The filter door in a machine's rear panel shuts with a quarter-turn latch. Inside the panel, the latch's tongue needs something to hook behind.

Measured from the edge of the door opening, and inward from the panel's outer face:
- The panel is 2 mm steel, coated after welding. Nothing may show outside.
- The latch's axis is 22 mm inside the opening. Its ring nut is 29 mm across.
- The tongue is 19 mm wide. Turned shut, it reaches 5.5 mm past the edge, and its outer face lies 20 mm deep.
- Turned open, it must pass freely.
- Pull on the shut door: 200 N.

One is needed per machine, 12 a year.

The tongue lies 18 mm behind the panel's inner face, so the keeper has to step inward and then reach back toward the latch. That is a Z of 2 mm DC01, laser cut, bent twice and welded on by its foot. The panel's coat covers it.

The step is 17 mm high, which puts the lip's back 19 mm deep, 1 mm short of where the tongue runs. It stands 14 mm outside the opening. The 20 mm lip comes back to 4 mm inside the opening's edge. There it overlaps the tongue by 9.5 mm and still clears the ring nut by 3.5 mm.

A step of the full 18 mm would leave the tongue no gap to the lip: both faces would lie 20 mm deep. The coat adds about 0.1 mm a face and the bends can be a few tenths out, so the tongue would jam against the lip's edge. The step of 17 mm leaves the tongue 1 mm before coat and tolerance, which is more than the two take together.

At 200 N the lever from tongue to step is about 14 mm. The 50 mm width gives 50 × 2² / 6 = 33 mm³, so the stress is about 86 MPa, which DC01 bears without setting. The foot is 16 mm deep and points away from the opening, where there is room to weld.

The model, in build123d:

```python
"""Filter keeper. A Z: its foot is welded inside the panel, and the latch's tongue turns behind its other flange.
x runs along the opening's edge, y outward through the panel, and z away from the opening.
The origin lies 14 mm outside the opening's edge and 10.5 mm inward from the panel's outer face."""

import math
from build123d import *

SKIN = 2
FILTER_KEEPER = (50, 17, 16, 20)  # width, height, foot and lip; the height leaves the tongue a gap of 1
Z = Vector(0, 0, 1)


def way_of(at, axis=Z):
    return (at * Pos(axis)).position - at.position


def outline(*corners):
    """A face through corners (x, y); a third number rounds the corner, or chamfers it if negative."""
    points, ends, edges = [Vector(c[0], c[1]) for c in corners], [], []
    for i, (p, corner) in enumerate(zip(points, corners)):
        size = corner[2] if len(corner) > 2 else 0
        u, v = (points[i - 1] - p).normalized(), (points[(i + 1) % len(points)] - p).normalized()
        half = math.radians(u.get_angle(v)) / 2
        back = size / math.tan(half) if size > 0 else -size
        ends.append((p + u * back, p + (u + v).normalized() * (size / math.sin(half) - size) if size > 0 else None, p + v * back))
    for (a, middle, b), following in zip(ends, ends[1:] + ends[:1]):
        if (b - a).length > 1e-6:
            edges.append(Edge.make_line(a, b) if middle is None else Edge.make_three_point_arc(a, middle, b))
        if (following[0] - b).length > 1e-6:
            edges.append(Edge.make_line(b, following[0]))
    face = Face(Wire(edges))
    return face if face.normal_at().Z > 0 else -face


def oblong(w, h, r=0, x=0, y=0):
    return outline(*[(x + a * w / 2, y + b * h / 2, r) for a, b in ((-1, -1), (1, -1), (1, 1), (-1, 1))])


def block(w, h, z0, z1, r=0, at=Location(), mode=Mode.ADD):
    extrude(at * Pos(0, 0, z0) * oblong(w, h, r), z1 - z0, dir=way_of(at), mode=mode)


def flange(a, b, t, depth, r=None):
    """Bends the sheet (z = 0 to t) at the edge a to b, which has the sheet on its left: up, or down if depth is negative."""
    a, b = Vector(*a), Vector(*b)
    r, up = r or t, math.copysign(1, depth)
    corners = [(0, 0), (r + t, 0, r + t), (r + t, abs(depth)), (r, abs(depth)), (r, t, r), (0, t)]
    section = outline(*[(c[0], c[1] if up > 0 else t - c[1], *c[2:]) for c in corners])
    extrude(Plane(a, x_dir=(b - a).cross(Z), z_dir=a - b) * section, (b - a).length, dir=b - a)


w, h, foot, lip = FILTER_KEEPER
half = h / 2 - 2 * SKIN
with BuildPart() as part:
    block(w, 2 * half, 0, SKIN)
    flange((w / 2, half), (-w / 2, half), SKIN, foot)
    flange((-w / 2, -half), (w / 2, -half), SKIN, -lip)

result = part.part
```
